The suction fan of a floor robot blows out sideways, and its air has to be led to a perforated outer wall. Datum: the fan's axis at its base; x along the outgoing air, z up.
- The fan's rectangular spout ends at x 32. Outside it covers y −28.5 to −10 and z 0 to 19; its passage is about 250 mm².
- In front of the wall lies a foam pad, 4 mm thick, from z −5 to 27. Its inner face is a cylinder of radius 131.6 about a vertical axis at (−27.2, −101.4).
- The holes behind the foam cover 24 to 55 degrees from x, seen from that axis, and z −1 to 23.
- An 11 mm post stands at (82.5, −49.5). Height available: z −8 to 32.
- The duct goes into the robot together with the fan. The wall and its pad come down past the duct's mouth afterwards.
- Little air may leak back inside. Air is filtered and near room temperature.
- 150,000 a year.

The air should reach the foam slowly and over a wide area, to keep back pressure and noise down. The duct is a short sleeve followed by a flare.

The sleeve overlaps the spout by 3 mm with about 0.1 mm of play, which glue seals. The holes lie on both sides of the spout's line. The flare opens most steeply toward +y, where the foam is nearest, and its rim reaches 1 mm into the foam's curved face. Its mouth is about 67 mm long and 27 mm high on average, or 1,800 mm², about seven times the spout's passage. It covers most of the perforated field, and the foam spreads air to the rest.

A rim that only touches the foam, without squeeze, leaks air back inside. So the rim ends at a radius of 132.6, 1 mm beyond the foam's inner face. A 1 mm chamfer along the upper edge of both its top and its bottom wall leads the pad past, as the foam springs back into the mouth between them. The chamfers leave 0.65 mm of these walls at the very rim.

Toward −y the lower wall sinks to about z −6.7, where a pad that ends at −5 leaves a gap. The pad's designer is therefore asked for a pad 38 mm high, from z −8 to 30. It reaches 1.3 mm below the rim and 3 mm above it, and the duct is drawn for it.

One side opens at about 52 degrees, too steeply for the air to follow it. The foam's resistance has to even out the flow, and this is to be tested.

ABS is enough for cool, filtered air. The shape widens all the way from the sleeve, so an injection mould opens along the flare without slides. Walls are about 1.65 mm, but only 1 mm on the steep side.

The model, in CadQuery:

```python
"""Exhaust duct."""

import math
import cadquery as cq

DRAFT = 0.6
GAP = 0.2
HEIGHT = 78
FAN = (0, 105)
FAN_Z = 35
FAN_R = 28.5
FAN_H = 19
FAN_ANGLE = 15
SPOUT_L = 32
SPOUT_W = 18.5
FOAM_R = 135.6
FOAM_T = 4
FOAM_SQUEEZE = 1  # the duct's rim reaches so far into the foam
FLARE_END = 125
MOUTH_Z = (-8, FAN_H + 10)  # at the flare's end, before it is cut off


def rect(x0, x1, y0, y1, radius, grow=0):
    x0, x1, y0, y1 = x0 - grow, x1 + grow, y0 - grow, y1 + grow
    corners = [(x0, y0), (x1, y0), (x1, y1), (x0, y1), (x0, y0)]
    return cq.Sketch().polygon(corners).vertices().fillet(radius + grow)


def fan_place():
    return cq.Location((*FAN, FAN_Z), (0, 0, 1), FAN_ANGLE)


def spout_plan(grow=0):
    """The fan's outlet, seen along its flow."""
    return rect(-FAN_R, SPOUT_W - FAN_R, 0, FAN_H, 2.5, grow)


def exhaust_flare(wall):
    """In the fan's own frame: a sleeve on the spout, then a flare to the wall."""
    start, neck, end = SPOUT_L - 3, SPOUT_L, FLARE_END
    mouth = rect(-FAN_R - 19, 108, *MOUTH_Z, 2.5, wall)
    sleeve = (
        cq.Workplane("YZ", origin=(neck, 0, 0))
        .placeSketch(spout_plan(wall))
        .extrude(start - neck, taper=DRAFT if wall > GAP else 0)
    )
    flare = (
        cq.Workplane("YZ", origin=(neck, 0, 0))
        .placeSketch(spout_plan(wall), mouth.moved(cq.Location((0, 0, end - neck))))
        .loft()
    )
    return sleeve.union(flare)


def inside_foam():
    """In the fan's own frame: all that lies within the rim's seat in the exhaust foam."""
    axis = fan_place().inverse.toTuple()[0]
    return cq.Workplane("XY", origin=axis).circle(FOAM_R - FOAM_T + FOAM_SQUEEZE).extrude(HEIGHT)


def within_chamfer(neck_z, end_z):
    """In the fan's own frame: what a chamfer along the rim leaves below a sloping face of the flare. It starts at the foam's inner face."""
    x, y, _ = fan_place().inverse.toTuple()[0]
    slope, rings = (end_z - neck_z) / (FLARE_END - SPOUT_L), []
    for up in (-40, 1):
        r = FOAM_R - FOAM_T - up
        level = cq.Plane((x, y, neck_z + slope * (x - SPOUT_L) + up), (1, 0, slope), (-slope, 0, 1))
        rings.append(cq.Workplane(level).ellipse(r * math.hypot(1, slope), r).val())
    return cq.Workplane(obj=cq.Solid.makeLoft(rings, True))


def make_exhaust_duct():
    # The flare is cut off a little way into the foam, then hollowed
    duct = exhaust_flare(1.8).intersect(inside_foam())
    # Chamfers on the top wall and, between its corners, on the bottom wall lead the pad past
    duct = duct.intersect(within_chamfer(FAN_H + 1.8, MOUTH_Z[1] + 1.8))
    duct = duct.cut(exhaust_flare(0.15))
    return duct.cut(
        exhaust_flare(-2).translate((0, 0, -3.25)).cut(within_chamfer(-0.15, MOUTH_Z[0] - 0.15))
    )


result = make_exhaust_duct()
```
